In an ultrasonic atomiser six discs throw up small fountains of dilute hydrogen peroxide, and this shield must keep the splashes out of the mist outlet while the mist itself passes; one goes into each of 200 robots a year. Seen from the middle of the 72 mm outlet, on the underside of the basin's lid, the discs lie at x = 0 and ±48 mm and y = ±24 mm, the full pool is 52 mm down, and the lid has M4 holes at (±60, 0). Air blows down through the lid between x = 75.5 and 105.5 mm and must be kept from running straight to the outlet, and a float switch of 10 mm radius hangs at (0, 62). Condensate also runs back down the outlet.

I hang a flat plate under the outlet on two bent legs, as a hat section 100 mm wide, 90 mm long and 20 mm deep. It covers the 72 mm outlet with a margin on every side, and still hangs 32 mm above the full pool.

The legs stand across the way from the air inlet to the outlet, so the air cannot run straight there and is turned down toward the pool. The mist enters at the two open ends. Each is 98 x 19 mm, together 3,700 mm², close to the outlet's 4,070 mm².

The feet end at 68 mm, short of the air inlet, and the 90 mm length stays 7 mm clear of the float. A 6 mm hole in the middle lets condensate drip back.

1 mm sheet is plenty for splashes. 316, passivated after bending, stands up to the peroxide, and a laser-cut blank with four bends needs no tool of its own.

CAD program (build123d, mm):

```python
"""Baffle. Hangs under the mist outlet: it stops the fountains and turns the blower's air down to the pool."""

import math
from build123d import *

CLEAR = {3: 3.4, 4: 4.5, 5: 5.5, 6: 6.6, 8: 9}  # clearance holes
BAFFLE_HALF, BAFFLE_DROP, BAFFLE_FOOT, BAFFLE_W, BAFFLE_T, BAFFLE_SCREW = 50, 20, 68, 90, 1, 60
SIDES = (-1, 1)


def hat(plane, half, rise, foot, t):
    """Section of a bent hat: feet on 0 out to foot, legs at half (outside), crown at rise (outside; negative hangs down)."""
    way = math.copysign(1, rise)
    right = [(half - t, rise - way * t), (half - t, 0), (foot, 0), (foot, way * t), (half, way * t), (half, rise)]
    with BuildSketch(plane) as section:
        with BuildLine():
            Polyline(*right, *[(-x, y) for x, y in reversed(right)], close=True)
        make_face()
        for bends, radius in (((right[1], right[5]), 2 * t), ((right[0], right[4]), t)):
            fillet([v for v in section.vertices() if any(math.dist((abs(v.X), v.Y), p) < 0.01 for p in bends)], radius)
    return section.sketch


BAFFLE_SCREWS = [(s * BAFFLE_SCREW, 0) for s in SIDES]


def make_hat(half, rise, foot, t, width, *holes):
    """A bent hat along y, with (points, diameter) holes in feet and crown."""
    with BuildPart() as bracket:
        extrude(hat(Plane.XZ, half, rise, foot, t), amount=width / 2, both=True)
        with BuildSketch():
            for points, d in holes:
                with Locations(*points):
                    Circle(d / 2)
        extrude(amount=abs(rise) + 1, both=True, mode=Mode.SUBTRACT)
    return bracket.part


result = make_hat(BAFFLE_HALF, -BAFFLE_DROP, BAFFLE_FOOT, BAFFLE_T, BAFFLE_W, (BAFFLE_SCREWS, CLEAR[4]), ([(0, 0)], 6))
```
